A spring must close the swinging frame of a hand strap tensioner and press its toothed wheel onto the strap. It has an 18.5 mm hub on the pivot axis to sit round, with 11 mm of length between a fixed face and the frame's wall. On the fixed side it can push on a level shoulder 16.5 mm below the axis, 7 to 18 mm behind it; on the frame, on the floor of a groove 4.5 mm wide, 0.5 mm above the axis and from 18.5 mm ahead of it forward, centred 2.25 mm from the frame's wall. The closing torque should be at least 2.2 N m when closed and no more than 3.8 N m after 8 degrees of opening; 4,000 a year, oiled, in dust and damp.

A torsion spring round the hub gives this torque in the little length there is. I take 3 mm music wire on a mean diameter of 22.5 mm, which leaves 0.5 mm all round the hub. The coil has 785 degrees of winding at 3.5 mm pitch, so it is 7.6 + 3 = 10.6 mm long in the 11 mm gap.

The coil alone gives 206,000 x 3⁴/(64 x 22.5 x 2.18) = 5,300 N mm per radian, or 93 N mm per degree, and the legs soften it a little. Wound up by 30 degrees as it sits, it closes with about 2.6 N m, and with 3.3 N m after 8 degrees more. The wire then sees 32 x 3,300/(π x 27) = 1,245 MPa.

One straight leg, 19 mm long, reaches back to the shoulder. The other end turns outward through a 5.8 mm bend, so that its last 10 mm lie level, about 8 mm of them on the groove's floor.

CAD program (OpenSCAD, mm):

```openscad
/*
Support spring, drawn as it sits in the closed tool, wound up by 30 degrees.

Free, it has 755 degrees of winding on a mean diameter of about 23.4 mm; wind it to that, not to the shape drawn.
The coil's axis is z, which points from the fixed face to the frame's wall. The first leg is drawn along y;
in the tool it slopes down to the rear by 12.3 degrees, and the last leg is level.
*/

$fn = 96;

SUPPORT_SPRING = [3, 11.25, 3.5, 785, 19, 10];  // wire diameter, coil radius, pitch, degrees wound, first leg, last leg
SUPPORT_LEG = 12.3;
SUPPORT_KNEE = 5.8;
SUPPORT_BEND = [SUPPORT_LEG + SUPPORT_SPRING[3] % 360, SUPPORT_KNEE];  // turns the last leg level, into its groove


function unit(v) = v / norm(v);

function polar(r, angle, z = 0) = [r * cos(angle), r * sin(angle), z];

function end_of(path) = path[len(path) - 1];

// Stations [point, direction] of the arc that leaves a station along its direction and ends at a point.
function tangent_arc(from, to) =
    let (
        ahead = from[1],
        chord = to - from[0],
        half = acos(ahead * unit(chord)),
        r = norm(chord) / (2 * sin(half)),
        side = unit(chord - (chord * ahead) * ahead),
        steps = ceil(2 * half * $fn / 360)
    )
    [for (i = [1:steps])
        let (a = 2 * half * i / steps)
        [from[0] + r * (ahead * sin(a) + side * (1 - cos(a))),
         ahead * cos(a) + side * sin(a)]];

// Adds the coil to a path, as 16 tangent arcs.
function coil(path, radius, pitch, wound, k = 1) =
    k > 16 ? path :
    let (a = wound * k / 16)
    coil(concat(path, tangent_arc(end_of(path), polar(radius, a, pitch * a / 360))),
         radius, pitch, wound, k + 1);

// A right-hand coil about z, entered along +y at (radius, 0, 0), then one bend (angle, radius) and the last leg.
function spring_path(sizes, bend) =
    let (
        radius = sizes[1],
        pitch = sizes[2],
        wound = sizes[3],
        first = sizes[4],
        last = sizes[5],
        angle = bend[0],
        knee = bend[1],
        toward = polar(1, wound),
        leg = [for (y = [-first, 0]) [[radius, y, 0], [0, 1, 0]]],
        path = coil(leg, radius, pitch, wound),
        end = end_of(path)[0],
        ahead = end_of(path)[1],
        turn = (ahead * sin(angle) + toward * (1 - cos(angle))) * knee,
        run = tangent_arc(end_of(path), end + turn),
        out = end_of(run)
    )
    concat(path, run, [[out[0] + out[1] * last, out[1]]]);

// Round wire along a path that nowhere runs parallel to z.
module wire(path, d) {
    n = $fn;
    count = len(path);

    points = [for (station = path)
        let (
            t = unit(station[1]),
            u = unit([0, 0, 1] - t[2] * t),
            v = cross(t, u)
        )
        for (j = [0:n - 1])
            let (a = 360 * j / n)
            station[0] + d / 2 * (u * cos(a) + v * sin(a))];

    skin = [for (i = [0:count - 2], j = [0:n - 1])
        let (a = i * n + j, b = i * n + (j + 1) % n)
        for (face = [[a, a + n, b + n], [a, b + n, b]]) face];

    caps = [
        [for (j = [0:n - 1]) j],
        [for (j = [0:n - 1]) count * n - 1 - j]
    ];

    polyhedron(points = points, faces = concat(skin, caps), convexity = 10);
}


wire(spring_path(SUPPORT_SPRING, SUPPORT_BEND), SUPPORT_SPRING[0]);
```
